Design the body of a sweeping roller that carries exchangeable strip brushes. The strips are bought: 354 mm long and 47 mm tall, with a T-shaped back 6 mm wide and 4.5 deep and a neck of 3.4. The bristle tips should run at a radius of 64 to 65 mm. The roller turns at 790 rpm while the machine drives at 0.93 m/s, and a row of bristles must pass at least every 13 mm of travel.

A separate plug closes each end, centred in the body and fixed to its end face. Peak torque is 2.1 N·m. Count on 50 N across the middle from litter. It works in dry grit. We need 400 a year.

Everything the strips need is the same along the whole length, so this is an extruded profile sawn to 354 mm. PVC extrudes well, and the loads are small.

At 790 rpm, five rows would pass every 14 mm of travel; six pass every 11.8 mm. So there are six T-slots, with 0.2 to 0.3 mm of play so that strips slide in from the end. Each slot's floor is at a radius of 17.5 mm, which puts the tips at 64.5.

The outside is 50 mm in diameter and leaves lips of about 2.8 mm over the strips' backs. The 30 mm bore centres the end plugs. Between the slots run six 3.1 mm holes for the plugs' screws, so no drilling is needed.

Counting only the closed ring inside the slots, 50 N in the middle bends the core by about 0.5 mm.

CAD program (FreeCAD, mm):

```python
"""Roller core."""

import FreeCAD as App
import Part
from FreeCAD import Vector

CORE_HALF = 177
CORE_D = 50
CORE_BORE = 30
STRIPS = 6
PORT_R = 20
STRIP_BACK = (4.5, 6)
STRIP_NECK = 3.4
STRIP_SEAT = 17.5


def disc(radius, center=Vector(0, 0, 0)):
    return Part.Face(Part.Wire(Part.makeCircle(radius, center)))


def core_section():
    """Six T-slots for strip brushes, with a screw port between each two."""
    depth, width = STRIP_BACK
    shoulder = STRIP_SEAT + depth + 0.2
    end = STRIP_SEAT + CORE_D
    back = (width + 0.3) / 2
    neck = (STRIP_NECK + 0.3) / 2
    slot = Part.Face(Part.makePolygon([
        Vector(STRIP_SEAT, -back, 0),
        Vector(shoulder, -back, 0),
        Vector(shoulder, -neck, 0),
        Vector(end, -neck, 0),
        Vector(end, neck, 0),
        Vector(shoulder, neck, 0),
        Vector(shoulder, back, 0),
        Vector(STRIP_SEAT, back, 0),
        Vector(STRIP_SEAT, -back, 0),
    ]))
    port = disc(1.55, Vector(PORT_R, 0, 0))

    cuts = [disc(CORE_BORE / 2)]
    for i in range(STRIPS):
        angle = i * 360 / STRIPS
        cuts.append(slot.rotated(Vector(0, 0, 0), Vector(0, 0, 1), angle))
        cuts.append(port.rotated(Vector(0, 0, 0), Vector(0, 0, 1), angle + 180 / STRIPS))
    return disc(CORE_D / 2).cut(cuts).Faces[0]


section = core_section().translated(Vector(0, 0, -CORE_HALF))
result = section.extrude(Vector(0, 0, 2 * CORE_HALF))
Part.show(result)
```
